Needed: a cover for a rover's computer that is also the platform for its sensors and camera head. 2,000 a year, no press dies. Datum: centre line over the middle axle, z 0 at the top face.

- It stands on four M2.5 posts at x -20.2 and 37.8, y ±43. The computer reaches y ±50 and has its ports at x -38, facing back; they stay open.
- Lidar: 38.2 square, centred at x 39.7, let through from below. M2.5 ears under the roof at x 16.3, y 0, and x 37.8, y ±23.4.
- Camera head on M3 posts at x -26 and 8, y ±25. It brings down a hand's 50 N, acting at x 12.
- Depth camera bracket: M3 at x 55, y ±33.5.
- Three thin leads from the camera head and its servos, with plugs up to 10 wide, pass down near x -23.
- Two aerial sockets, 6.35 thread, aimed outward and up near the tail.
- The computer's fan, at x 22, needs air from above; warm air leaves at the sides.

The hand on the head loads the roof most. It puts 50 × 38 ÷ 34 = 56 N on the front pair of head posts, 28 N each. Between supports 58 mm apart that is 0.4 N m; a strip 25 mm wide, less the post's hole, sees about 50 MPa in 1.5 mm sheet. 5052-H32 yields near 190.

Each side bends down at 45 degrees and then folds back inward by 90 degrees. The two wings close the sides, stiffen the roof's long edges and carry rows of 17 x 4 mm vents. The upper wing's slope also aims the aerials. The rear end stays open for the ports.

Each upper wing also has three spare M3 holes, at x -35.3, 38.3 and 52.5. The nearer two leave 7.2 mm of sheet to the end vents, which reach x -26.4 and 29.4. Holes 8 mm further in, at x -27.3 and 30.3, would run 0.8 mm into those vents.

The lidar's window is 38.8 mm square. Slots of about 430 mm² around the lidar's rear ear feed the fan. The lower wings are bent first, then the roof's edges.

The part in CadQuery (millimetres):

```python
"""Bay cover. A roof with two vented wings that fold back in toward the computer's sides."""

import math
import cadquery as cq

SHEET = 1.5
CLEAR = {2: 2.4, 2.5: 2.9, 3: 3.4, 4: 4.5}
SMA_HOLE = 6.5
JETSON_X = 8.8
JETSON_HOLES = (58, 86)
ROOF_X, WING_DROP = (-71, 84.5), 19
ROOF_Y = 50
WING_L = WING_DROP * math.sqrt(2) - 2 * SHEET * (1 + math.tan(math.pi / 8))
UPPER_WING = [(-71, 0), (79, 0), (73, 5.3), (73, 11.6), (78, 16.6), (78, WING_L), (-67, WING_L), (-67, 15.2), (-71, 10.9)]
LOWER_WING = [(-67, 0), (78, 0), (78, 2.8), (62, 19), (-8, 19), (-12, 16), (-16.5, 14.8), (-16.5, 9.5), (-19.5, 6.3), (-63.5, 6.3), (-67, 2.8)]
VENT_L, VENT_W, VENT_PITCH, UPPER_VENTS, LOWER_VENTS = 17, 4, 19.4, (1.5, 10.2), (31, 8.2)
WING_HOLES, ROOF_NOTCHES, NOTCH_W = (-35.3, 38.3, 52.5), (-55.2, 46), 3.2
AERIAL_AT = (-63, 8.4)
LEAD_WINDOW = (18, 36, 4)
FAN_SLOTS = [((2, 0), 36, 4), ((8.5, 0), 36, 5), *(((15.5, y), 13, 5) for y in (-11.5, 11.5))]  # place, length, width: 430 mm2 of inlet for the fan, round the lidar's ear
LIDAR_X = 39.7
LIDAR_W = 38.2
LIDAR_EARS = [(-23.4, 0), (-1.9, 23.4), (-1.9, -23.4)]
DEPTH_X = 67.8
BRACKET_NUT = (-12.8, 33.5)
PAN_X = -9
PAN_POSTS = (34, 50)
SERVO_SOCKET_X = 14.4
SIDES = (-1, 1)


def corners(size, centre=(0, 0)):
    return [(centre[0] + i * size[0] / 2, centre[1] + j * size[1] / 2) for i in SIDES for j in SIDES]


def both_edges(half):
    """A closed outline from its half on the +y side of the sketch."""
    return [*half, *((x, -y) for x, y in reversed(half) if y)]


def setback(angle, t):
    """From the outside corner of two flanges to where their bend begins."""
    return 2 * t * math.tan(math.radians(angle) / 2)


def beyond_bend(flange, edge, angle, t):
    """The next flange's location. A flange lies from z = 0 to t of its location and is bent along y = edge, toward -z by a negative angle."""
    return flange * cq.Location((0, edge, -t), (1, 0, 0), angle) * cq.Location((0, 0, t))


def fold(flange, edge, spans, angle, t):
    """Sheet metal feature: a bend over each span of x, toward -z by a negative angle."""
    section = cq.Workplane(cq.Plane(flange * cq.Location((0, edge, 0), (1, 0, 0), 90)))
    for x0, x1 in spans:
        section = section.moveTo((x0 + x1) / 2, t / 2).rect(x1 - x0, t)
    return section.revolve(-angle, (0, -t), (-1, -t))


def vents(centre):
    return [(centre[0] + i * VENT_PITCH, centre[1]) for i in (-1, 0, 1)]


def window(x, length, width, radius):
    """A rounded block to cut from the roof."""
    return (
        cq.Workplane("XY", origin=(x, 0, -SHEET))
        .rect(length, width)
        .extrude(SHEET)
        .edges("|Z")
        .fillet(radius)
    )


JETSON_POSTS = corners(JETSON_HOLES, (JETSON_X, 0))
ROOF_FLAT = ROOF_Y - setback(45, SHEET)
ROOF = cq.Location((0, 0, -SHEET))
WING = beyond_bend(ROOF, ROOF_FLAT, -45, SHEET)
WING_RETURN = beyond_bend(WING, WING_L, -90, SHEET)

(rear, front), wing_front = ROOF_X, UPPER_WING[1][0]
ends = [rear, *(x + k * NOTCH_W / 2 for x in ROOF_NOTCHES for k in SIDES), wing_front]

roof = (
    cq.Workplane(cq.Plane(ROOF))
    .polyline(both_edges([(front, ROOF_FLAT - 5.5), (wing_front, ROOF_FLAT), (rear, ROOF_FLAT)]))
    .close()
    .extrude(SHEET)
    .pushPoints([(x, side * ROOF_FLAT) for x in ROOF_NOTCHES for side in SIDES])
    .circle(NOTCH_W / 2)
    .cutBlind(SHEET)
    .pushPoints([*JETSON_POSTS, *((LIDAR_X + x, y) for x, y in LIDAR_EARS)])
    .circle(CLEAR[2.5] / 2)
    .cutBlind(SHEET)
    .pushPoints([*corners(PAN_POSTS, (PAN_X, 0)), *((DEPTH_X + BRACKET_NUT[0], side * BRACKET_NUT[1]) for side in SIDES)])
    .circle(CLEAR[3] / 2)
    .cutBlind(SHEET)
)
# windows for the lidar, the head's leads and the fan's air
for place, length, width in FAN_SLOTS:
    roof = roof.pushPoints([place]).slot2D(length, width, 90).cutBlind(SHEET)
roof = roof.cut(window(LIDAR_X, LIDAR_W + 0.6, LIDAR_W + 0.6, 3))
roof = roof.cut(window(PAN_X - SERVO_SOCKET_X, *LEAD_WINDOW))

upper = (
    cq.Workplane(cq.Plane(WING))
    .polyline(UPPER_WING)
    .close()
    .extrude(SHEET)
    .pushPoints(vents(UPPER_VENTS))
    .slot2D(VENT_L, VENT_W)
    .cutBlind(SHEET)
    .pushPoints([(x, UPPER_VENTS[1]) for x in WING_HOLES])
    .circle(CLEAR[3] / 2)
    .cutBlind(SHEET)
    .pushPoints([(x, 0) for x in ROOF_NOTCHES])
    .slot2D(2 * NOTCH_W, NOTCH_W, 90)
    .cutBlind(SHEET)
    .pushPoints([AERIAL_AT])
    .circle(SMA_HOLE / 2)
    .cutBlind(SHEET)
)
lower = (
    cq.Workplane(cq.Plane(WING_RETURN))
    .polyline(LOWER_WING)
    .close()
    .extrude(SHEET)
    .pushPoints(vents(LOWER_VENTS))
    .slot2D(VENT_L, VENT_W)
    .cutBlind(SHEET)
)
wing = (
    upper
    .union(fold(ROOF, ROOF_FLAT, zip(ends[::2], ends[1::2]), -45, SHEET))
    .union(fold(WING, WING_L, [(LOWER_WING[0][0], LOWER_WING[1][0])], -90, SHEET))
    .union(lower)
)

result = roof.union(wing).union(wing.mirror("XZ"))
```
